This is the top member of a removable camera and battery tray on a quadcopter. It slides forward into the frame, and the damped part of the tray hangs from it. The datum is the axis of the locking stud, on the centre line, with distances aft.

- Guides on both sides from 16 to 126 mm: grooves 2.8 mm high, lips 37 mm, groove bottoms 40 mm and outer faces 42.1 mm from the centre line.
- M4 stud, standing in place as the tray arrives. A hand knob with a 10 mm pilot, 1.8 mm high, presses from below against a 14 mm collar above.
- Eight dampers for 8 mm holes in 2.5 mm plate: 13 mm either side at 32, 54 and 76 mm, and 46 mm either side at 151 mm.
- 1.8 kg hangs from it, with landings at 3 g.
- It must stop by itself at the locked position.
- Aerials above must not be screened.
- 3,000 a year.

All the interfaces lie in one plane, so a flat plate does the work. Dampers and grooves both want 2.5 mm. Phenolic laminate is light and doesn't screen the aerials, and a router cuts outline and holes in one setting.

At the front the plate is a fork. Its mouth is 12 mm wide and narrows over 5 mm to a 4.2 mm slot, which guides it round the standing stud. The slot ends in a 10.1 mm seat for the knob's pilot. Once that is in, the tray can't slide out even if the knob loosens a little.

The edges run 39.8 mm from the centre line, 0.2 mm short of the groove bottoms. At 126 mm the plate widens to shoulders 46 mm out, which meet the guides' ends and stop it. The inner corners there are relieved, since a round cutter leaves them full. The centre of each 2 mm radius relief lies 39.8 mm out and 124 mm aft, where it cuts only the side edge and leaves the shoulder whole. Reliefs set across the corners would spoil the stop: they would cut the shoulders away out to 42.4 mm, and the guides reach only 42.1 mm. The tray would run up to 0.6 mm too far, and the knob's pilot, with 0.05 mm round it, could miss its seat. Behind the guides two ears carry the last dampers. A 56 mm square window saves weight.

The model, in build123d:

```python
"""Carrier plate. y runs aft, and the stud's axis is at y = 184."""

import math
from build123d import *

M4_CLEAR = 4.2
PILOT_SEAT = 10.1
TRAY_T = 2.5
TRAY_STUD_Y = 184
FORK_MOUTH = (12, 5)
GUIDE_X = 37
GUIDE_FRONT = 200
GUIDE_L = 110
GROOVE_DEPTH = 3
SIDE_PLAY = 0.2
CARRIER_HALF_W = GUIDE_X + GROOVE_DEPTH - SIDE_PLAY
TRAY_STOP_Y, STOP_RELIEF = GUIDE_FRONT + GUIDE_L, 2  # the carrier's shoulders meet the guides here, with its seat over the knob
FORK_TIP = 172
CARRIER_OUTLINE = [(0, FORK_TIP, 0), (11, FORK_TIP, 2), (13, 200, 6), (CARRIER_HALF_W, 205, 6), (CARRIER_HALF_W, TRAY_STOP_Y, 0), (46, TRAY_STOP_Y, 1),
                   (55, 332, 8), (51, 344, 6), (38, 344, 4), (30, 335, 6)]
CARRIER_WINDOWS = [(0, 298, 56, 56, 10)]
DAMPERS = [(13, 216), (13, 238), (13, 260), (46, 335)]  # centred on the weight of camera and pack, and clear of the pack's seat
DAMPER_NECK = 8


def toward(start, angle, length):
    return start[0] + length * math.cos(math.radians(angle)), start[1] + length * math.sin(math.radians(angle))


def both_sides(points):
    return [(side * x, y) for x, y in points for side in (1, -1)]


DAMPER_POINTS = both_sides(DAMPERS)


def outline(half):
    """A face that is symmetric about x = 0, from the corners of its right half."""
    corners = [c for c in half if c[0] or c[2]] + [(-x, y, r) for x, y, r in half[::-1] if x]
    with BuildSketch() as sketch:
        Polygon([c[:2] for c in corners], align=None)
        for x, y, radius in corners:
            if radius:
                fillet(sketch.vertices().sort_by_distance((x, y, 0))[0], radius)
    return sketch.sketch


def windowed(half, windows):
    with BuildSketch() as plate:
        add(outline(half))
        for x, y, width, length, radius in windows:
            with Locations((x, y)):
                RectangleRounded(width, length, radius, mode=Mode.SUBTRACT)
    return plate.sketch


with BuildPart() as plate:
    with BuildSketch():
        add(windowed(CARRIER_OUTLINE, CARRIER_WINDOWS))
        with Locations(*DAMPER_POINTS):
            Circle(DAMPER_NECK / 2, mode=Mode.SUBTRACT)
        with Locations((0, TRAY_STUD_Y)):
            Circle(PILOT_SEAT / 2, mode=Mode.SUBTRACT)
            Rectangle(M4_CLEAR, 20, align=(Align.CENTER, Align.MAX), mode=Mode.SUBTRACT)
        Polygon((FORK_MOUTH[0] / 2, FORK_TIP), (M4_CLEAR / 2, FORK_TIP + FORK_MOUTH[1]), (-M4_CLEAR / 2, FORK_TIP + FORK_MOUTH[1]), (-FORK_MOUTH[0] / 2, FORK_TIP),
                align=None, mode=Mode.SUBTRACT)
        with Locations(*both_sides([toward((CARRIER_HALF_W, TRAY_STOP_Y), -90, STOP_RELIEF)])):
            Circle(STOP_RELIEF, mode=Mode.SUBTRACT)  # into the side edge, so that the shoulder stays whole
    extrude(amount=TRAY_T)

result = plate.part
```
